Job: a cross wall that keeps a positioner's hollow arm from going out of square. The arm is a welded steel box, 438 x 225 mm inside at both places where this wall goes, and it carries up to 10 kN m of twist. We want one piece for both places, 120 a year.

Take the centre of the box as datum, X along the 438. In the first place a cable conduit passes at (0, -67.5). In the second, cables pass on both sides of a 130 mm wide motor that lies on the centreline behind the wall; run them at (±110, -25). All pass in snap bushings made for a 70 mm hole in an 8 mm wall, with 78 mm flanges. The arm is stress-relieved and painted afterwards.

One plate serves both places if it carries all three holes, and the spare holes cost almost no strength. The twist makes a shear flow of 10 kN m / (2 x 0.105 m²) = 48 N/mm. On the line that crosses all three holes, about 271 mm of the 438 mm width is left, so shear there is 48 x 438 / (271 x 8) = 10 MPa.

The bushings set the thickness at 8 mm. The plate is laser-cut from S235, 438 x 225 mm, and welded to the box. Flat edges are enough, with no flanges to fold.

The 70 mm holes stand 75 mm clear of the centreline at the sides, so the cables pass the motor's 65 mm half-width. The middle hole leaves 10 mm of steel to the edge, and its bushing's flange still clears the wall by 6 mm. The plate's weld runs in that gap, so its leg must not pass 5 mm there, or the flange will not seat. Such a weld has a throat of 3.5 mm and bears 48 / 3.5 = 14 MPa.

The part in CadQuery (millimetres):

```python
"""Diaphragm. In the first place, at the arm's knee, it takes the conduit in its middle hole; in the second, in the arm's beam, it takes the cables in the other two."""

import cadquery as cq

WALL = 8
HEAVY_WALL = 12
RIB_DEPTH = 30
ARM_W = 514
ARM_BACK = -75
ARM_FLOOR = 345
BEAM_TOP = 590
KNEE_Y = -320
ARM_SIDE_X = ARM_W / 2 - RIB_DEPTH
ARM_INSIDE = 2 * (ARM_SIDE_X - WALL)
BACK_INSIDE, BEAM_INSIDE = ARM_BACK - HEAVY_WALL, BEAM_TOP - HEAVY_WALL
BEAM_DEPTH = BEAM_INSIDE - ARM_FLOOR - WALL  # also the depth of the arm's upright at the knee, so one plate serves in both
UPRIGHT_Y = BACK_INSIDE - BEAM_DEPTH / 2
DIAPHRAGM_GUIDES = [(-110, -25), (110, -25)]  # the beam's cables pass on each side of the table motor
FRAME = (100, 90)
ARM_RUN_Y = KNEE_Y + WALL + FRAME[1] / 2  # the conduit's line: it ends in a clamp 90 deep, which lies on another cross wall of the arm
GUIDE_HOLE = 70
KNEE_GUIDE = (0, ARM_RUN_Y - UPRIGHT_Y)

result = (
    cq.Workplane("XY")
    .rect(ARM_INSIDE, BEAM_DEPTH)
    .pushPoints([KNEE_GUIDE] + DIAPHRAGM_GUIDES)
    .circle(GUIDE_HOLE / 2)
    .extrude(WALL)
)
```
